Outer cover for the belt drive on a saw's engine. Datum: crankshaft axis at the outer face of a flat steel backing plate. x is forward and z up, in mm.

- The pulley is 63.5 in diameter and ends 57 out from the plate.
- The belt is 34.3 in radius over its back and lies 7 to 44 out from the plate. It runs down and forward to an equal pulley at (143, −147.5), through an opening in the deck.
- The deck's top is at z = −106. The engine, plate and cover slide along it together to tension the belt.
- The plate has M6 studs at (34, 61) and (−40, 57), and a 6.6 hole at (153, −75) that is reached from behind.
- The plate's own three screws have hexagon heads, 12.7 across flats, that stand 5.2 out from it at (−32.5, 32.5), (−32.5, −32.5) and (32.5, −32.5).
- No finger may reach the belt from outside. Knocks, vibration and wet slurry.
- 800 a year.

The cover is a round dome over the pulley, running into a wedge that follows the belt down to the deck. Cast in A356 with 4 mm walls, about 3 mm at the foot of the rear wall and where the wedge's top meets the dome, it is one stiff piece with no seams to rattle, and 800 a year justifies a pattern.

Inside, the dome ends 61 mm from the plate, 4 mm beyond the pulley. The wedge only has to clear the belt, so it is shallower at 51 mm, which leaves 7 mm. Round the pulley there is about 13 mm beyond the belt's back.

The foot is open for the belt and stops 2 mm above the deck, so the cover slides freely with the engine. Two ears take the studs. At the lower front corner the screw comes from behind, so a boss inside the cover is tapped M6, 14 mm deep. The walls are drafted 1° or more from the flat mounting face, so that one parting can do.

The boss runs on to the wedge's end wall, 51 mm from the plate, widening from 16 mm in diameter at the mounting face to 18 mm there for draft. A boss of 20 mm would be long enough for the screw, but the 31 mm of hollow behind it would trap the sand. The longer one still leaves 14 mm to the belt. The ears' 4 mm edges have 1° of draft too, as straight ones would drag on the sand.

CAD program (CadQuery, mm):

```python
"""Belt guard. The origin is the brief's datum and x is forward, but here y is up and z points in towards the engine, so the cover lies below z = 0."""

import math
import cadquery as cq

DECK_Z = 66
CRANK_H = 106
CRANK_Z = DECK_Z + CRANK_H
COVER_DEEP, COVER_WALL, COVER_EARS, COVER_SCREW = 55, 4, [(34, 61), (-40, 57)], (153, -75)  # from the crankshaft


def outline(*corners):
    """A polygon of (x, y) or (x, y, corner radius)."""
    points = [c[:2] for c in corners]
    sketch = cq.Sketch().polygon(points + points[:1])
    for x, y, radius in (c for c in corners if len(c) == 3):
        sketch = sketch.reset().vertices(cq.selectors.NearestToPointSelector((x, y, 0))).fillet(radius)
    return sketch.reset()


def spun(*corners):
    """A solid of revolution about z, from (radius, z) corners."""
    return cq.Workplane("XZ").placeSketch(outline(*corners)).revolve(360, (0, 0, 0), (0, 1, 0))


def slab(sketch, depth, taper, edge):
    """A drafted body below z = 0, with its far edges rounded."""
    top = sketch.wires().val()
    bottom = top.offset2D(-depth * math.tan(math.radians(taper)), "intersection")[0]
    body = cq.Solid.makeLoft([top, bottom.translate(cq.Vector(0, 0, -depth))])
    return cq.Workplane(obj=body).faces("<Z").edges().fillet(edge)


def cover_wedge(inset=0, below=0):
    """The belt guard's straight sides, from the crankshaft."""
    low, i = DECK_Z + 2 - CRANK_Z - below, inset
    return outline((37 - 0.4 * i, 44 - i, 3), (-52 + i, 0, 20), (-44 + i, low), (200 - 1.5 * i + 1.1 * below, low))


def cover_room():
    return slab(cover_wedge(COVER_WALL, 12), COVER_DEEP - COVER_WALL, 1, 2).union(
        spun((0, 0), (55, 0), (54.5, -7, 2), (49, -7), (47.5, -COVER_DEEP - 6, 3), (0, -COVER_DEEP - 6))
    )


def cover_blank():
    part = slab(cover_wedge(), COVER_DEEP, 1, 2).union(
        spun((0, 0), (60, 0), (59.5, -11, 3), (53, -11), (51.5, -COVER_DEEP - 10, 5), (0, -COVER_DEEP - 10))
    )
    draft = 2 * COVER_WALL * math.tan(math.radians(1))  # what an ear loses in length and width over its thickness
    for x, y in COVER_EARS:
        length, angle = 0.4 * math.hypot(x, y) + 18, math.degrees(math.atan2(y, x))
        ear = (
            cq.Workplane("XY", origin=(0.8 * x, 0.8 * y, 0))
            .slot2D(length, 18, angle)
            .workplane(offset=-COVER_WALL)
            .slot2D(length - draft, 18 - draft, angle)
            .loft()
        )
        part = part.union(ear)
    end = COVER_WALL - COVER_DEEP - 1  # 1 mm into the wedge's end wall, so that no sand is trapped behind the boss
    boss = spun((0, 0), (8, 0), (9, end), (0, end)).translate((*COVER_SCREW, 0))
    return part.cut(cover_room()).union(boss)


result = (
    cover_blank()
    .copyWorkplane(cq.Workplane("XY"))
    .pushPoints(COVER_EARS)
    .hole(6.6)
    .copyWorkplane(cq.Workplane("XY"))
    .pushPoints([COVER_SCREW])
    .hole(6, 14)
)
```
